The upper deck of a six-rotor drone carries a 200 g battery, 35 mm wide on a 20 mm strap, and four rubber mounts for a 50 g camera; the yearly need is 1,000. With x aft and y sideways from a centre-line point, it rests on 5 mm posts with M3 screws at (−142.8, ±23), (−94.05, ±28.75) and (23.00, ±20.83), takes bracket tabs 6 mm wide and 1.5 mm thick at (−139, ±15.5), and holds the mounts in 6 mm holes on a 30 mm square about (−117.5, 0). Propellers of 63.5 mm radius turn about (−122.3, ±95.3) and may pass level with it, landings reach 3 g, and the battery's place must be adjustable for balance.

Even at 3 g the battery weighs only 6 N, carried by the middle and rear posts. Over the 117 mm between them it bends the deck by at most 6 × 117 / 4 = 176 N mm. The side strips alone, 15 mm of sheet in all beside the slots, take this at 176 / (15 × 1.5² / 6) = 31 MPa. Phenolic laminate bears about 100 MPa, so 1.5 mm is enough and much of it can be cut away. Diamond and triangular windows leave a lattice of diagonal ribs between two side strips.

The propellers limit the width. The deck is 52 mm wide, 55 at the front posts, and small lobes of 3.8 mm radius reach out round the middle posts. They keep 2.2 mm of sheet round each 3.2 mm hole and clear the blade by 72.3 − 3.8 − 63.5 = 5 mm.

Three pairs of strap slots, 34.7 mm apart, let the battery move for balance. Their inner edges are 40.5 mm apart, so the strap drops straight past a 35 mm pack, and at 24 mm long they pass the 20 mm strap.

The tab slots have 0.1 mm of play and relieved corners. Everything is routed in one flat piece.

The model, in CadQuery:

```python
"""Top deck."""

import math
import cadquery as cq

PLATE_T = 1.5
M3_CLEAR = 3.2
STRAP_W, STRAP_L = 1.5, 24  # slots for straps and cable ties
CORNER_R = 1  # sharp tips of the triangles along the side strips
RELIEF_R = 0.8
MOTOR = {"front": (-122.3, 95.3), "rear": (112, 70)}
HEADING = {"front": 113, "rear": 32.3}
POST_SEAT = {"front": (-72.3, 0), "rear": (-101.5, 6)}  # middle and rear posts, from the motor's axis: outward along its arm, then across
STEP_X = (-141, -134)
FRONT_POST = (-142.8, 23)
DECK_FRONT_X, DECK_HALF, DECK_EAR_HALF = -147.5, 26, 27.5
DECK_LOBE_R, DECK_LOBE_ANGLE = 3.8, 35  # round the middle posts
DECK_CORNER_X, DECK_TIP_X = 25.2, 30
LATTICE_X, LATTICE_PITCH = -98, 38.5  # first of four nodes; the end ones are half windows
DIAMOND, DIAMOND_R = 15.9, 4
GUSSET_Y = (4.6, 17)
DECK_TAIL_WINDOW = [(19, 17.4, 2.5), (25, 0, 8)]
DECK_LEAD_WINDOW = (-142.3, 5.4, 18)  # x, length, width
DECK_SLOT_X, DECK_SLOT_PITCH, DECK_SLOT_Y = -31.2, 34.7, 21
BRACKET_X = -139
TAB_Y, TAB_W = 15.5, 6
TAB_PLAY = 0.1  # in the slots, both ways
CAMERA_X, DAMPER_SQUARE = -117.5, 30
DAMPER_HOLE = 6


def rounded(corners):
    """A plate with the outline of a polygon of (x, y, radius) corners."""
    outline = cq.Workplane("XY")
    for i, (x, y, r) in enumerate(corners):
        corner = cq.Vector(x, y)
        back = (cq.Vector(*corners[i - 1][:2]) - corner).normalized()
        ahead = (cq.Vector(*corners[(i + 1) % len(corners)][:2]) - corner).normalized()
        half_angle = back.getAngle(ahead) / 2
        start = corner + back * (r / math.tan(half_angle))
        middle = corner + (back + ahead).normalized() * (r / math.sin(half_angle) - r)
        end = corner + ahead * (r / math.tan(half_angle))
        outline = outline.lineTo(start.x, start.y) if i else outline.moveTo(start.x, start.y)
        outline = outline.threePointArc((middle.x, middle.y), (end.x, end.y))
    return outline.close().extrude(PLATE_T)


def symmetric(half):
    """A polygon from the corners of its half above the x axis."""
    return rounded(half + [(x, -y, r) for x, y, r in reversed(half) if y])


def pair(corners):
    """A polygon and its mirror image about the x axis."""
    return [rounded([(x, side * y, r) for x, y, r in corners]) for side in (1, -1)]


def both_sides(points):
    return [(x, side * y) for x, y in points for side in (1, -1)]


def on_arm(arm, u, v):
    """Where a point of a right arm lies in the frame."""
    x, y = MOTOR[arm]
    heading = math.radians(HEADING[arm])
    return (
        x + u * math.cos(heading) - v * math.sin(heading),
        y + u * math.sin(heading) + v * math.cos(heading),
    )


ROOT_POST_XY = both_sides([on_arm(arm, *at) for arm, at in POST_SEAT.items()])
FRONT_POST_XY = both_sides([FRONT_POST])
POST_XY = FRONT_POST_XY + ROOT_POST_XY
DAMPER_XY = both_sides([(CAMERA_X + way * DAMPER_SQUARE / 2, DAMPER_SQUARE / 2) for way in (-1, 1)])


def cut_tab_slots(plate):
    """Square-ended slots for the camera bracket's tabs, with their corners relieved sideways."""
    width, length = PLATE_T + TAB_PLAY, TAB_W + TAB_PLAY
    relief_y = length / 2 - RELIEF_R
    centres = both_sides([(BRACKET_X, TAB_Y)])
    return (
        plate
        .pushPoints([(x, y + way * relief_y) for x, y in centres for way in (-1, 1)])
        .slot2D(width + 2 * RELIEF_R, 2 * RELIEF_R)
        .cutBlind(PLATE_T)
        .pushPoints(centres)
        .rect(width, 2 * relief_y)
        .cutBlind(PLATE_T)
    )


nodes = [LATTICE_X + k * LATTICE_PITCH for k in range(4)]
gusset = GUSSET_Y[1] - GUSSET_Y[0]
post_x, post_y = on_arm("front", *POST_SEAT["front"])
lobe_peak = post_y + DECK_LOBE_R / math.sin(math.radians(DECK_LOBE_ANGLE))
lobe_half = (lobe_peak - DECK_HALF) * math.tan(math.radians(DECK_LOBE_ANGLE))

part = symmetric([
    (DECK_FRONT_X, DECK_EAR_HALF, 4), (STEP_X[0], DECK_EAR_HALF, 4), (STEP_X[1], DECK_HALF, 4),
    (post_x - lobe_half, DECK_HALF, 3), (post_x, lobe_peak, DECK_LOBE_R), (post_x + lobe_half, DECK_HALF, 3),
    (DECK_CORNER_X, DECK_HALF, 3), (DECK_TIP_X, 0, 8),
])

windows = [
    symmetric([(x + DIAMOND, 0, DIAMOND_R), (x, DIAMOND, DIAMOND_R), (x - DIAMOND, 0, DIAMOND_R)])
    for x in (CAMERA_X, *nodes[1:3])
]
windows.append(symmetric([(nodes[0] + DIAMOND, 0, DIAMOND_R), (nodes[0], DIAMOND, 2.5)]))
windows.append(symmetric([(nodes[3] - DIAMOND, 0, DIAMOND_R), *DECK_TAIL_WINDOW]))
for node in nodes[:3]:
    x = node + LATTICE_PITCH / 2
    windows += pair([(x, GUSSET_Y[0], DIAMOND_R), (x + gusset, GUSSET_Y[1], CORNER_R), (x - gusset, GUSSET_Y[1], CORNER_R)])
lead_x, lead_length, lead_width = DECK_LEAD_WINDOW
windows.append(symmetric([(lead_x - lead_length / 2, lead_width / 2, 2), (lead_x + lead_length / 2, lead_width / 2, 2)]))
for window in windows:
    part = part.cut(window)

strap_x = [DECK_SLOT_X + k * DECK_SLOT_PITCH for k in (-1, 0, 1)] + [CAMERA_X]
part = (
    part
    .pushPoints(both_sides([(x, DECK_SLOT_Y) for x in strap_x]))
    .slot2D(STRAP_L, STRAP_W)
    .cutBlind(PLATE_T)
)
part = cut_tab_slots(part)

result = (
    part
    .pushPoints(POST_XY)
    .circle(M3_CLEAR / 2)
    .cutBlind(PLATE_T)
    .pushPoints(DAMPER_XY)
    .circle(DAMPER_HOLE / 2)
    .cutBlind(PLATE_T)
)
```
